Design a pull-up bar that ends on two corners. At each end stands a steel bracket with a 90° bend pointing at the bar. The bend's outside radius is 10 mm, and the tips of the two bends are 998 mm apart.

A user of 150 kg hangs from the bar by closed hands (round grip, 25 to 40 mm) and may swing with 500 N sideways. A 5 mm thick name panel, 400 mm long, stands on top of the bar at midspan; its lower edge is 16 mm above the bar's axis. Do not count on it for strength.

It is used indoors, with sweat and chalk. Quantity: 600 a year, in a shop without a tube laser.

The panel's edge puts the top of the bar 16 mm above its axis, so the grip is 32 mm across. With a 4 mm wall and free ends, the stress is 1,581 × 998 / 4 / 2,199 = 179 MPa, about half the yield of S355.

To fit the bends, each end of the 1,015 mm tube is coped with a 28 mm hole saw. The curve touches the bend at its tip and stays within about 1.2 mm of the bracket along the cut, close enough to weld. One saw cut replaces a notch with a separate root hole. Both ends are cut in one clamping, so that the copes lie in one plane. The tips keep a land of about 3 mm.

Welding closes the tube, so a 3 mm vent is drilled underneath, 450 mm from midspan. Powder coat finishes it.

CAD program (CadQuery, mm):

```python
"""Middle bar."""

from math import sqrt
import cadquery as cq

TUBE = 75
MIDDLE_BAY = 1110
PLATE_T = 5  # brackets and name plates
BEND_R = 5  # inside; one thickness
BAR_D = 32
BAR_WALL = 4
VENT = 3  # lets the air out of a bar while it is welded shut
VENT_X = 450  # from midspan, underneath
TIP_LAND = 3  # blunts the tips of the copes, where the weld fills the groove
COPE = 28  # a hole saw's cut fits the middle bar to the bracket's bend within 1.2
NOTCH_R = BEND_R + PLATE_T
NOTCH_X = MIDDLE_BAY / 2 - (TUBE / 2 + PLATE_T) * sqrt(2)  # where a bracket's outer faces would meet if its bend were sharp
ROOT_X = NOTCH_X + NOTCH_R * sqrt(2)  # the centre of the bend's radius
COPE_X = ROOT_X - NOTCH_R + COPE / 2
MIDDLE_BAR_L = int(2 * (NOTCH_X + BAR_D / 2 - TIP_LAND))

bar = (
    cq.Workplane("YZ")
    .circle(BAR_D / 2)
    .circle(BAR_D / 2 - BAR_WALL)
    .extrude(MIDDLE_BAR_L / 2, both=True)
)
vent = cq.Workplane("XY", origin=(VENT_X, 0, 0)).circle(VENT / 2).extrude(-BAR_D)
copes = (
    cq.Workplane("XY")
    .pushPoints([(-COPE_X, 0), (COPE_X, 0)])
    .circle(COPE / 2)
    .extrude(BAR_D, both=True)
)

result = bar.cut(vent).cut(copes)
```
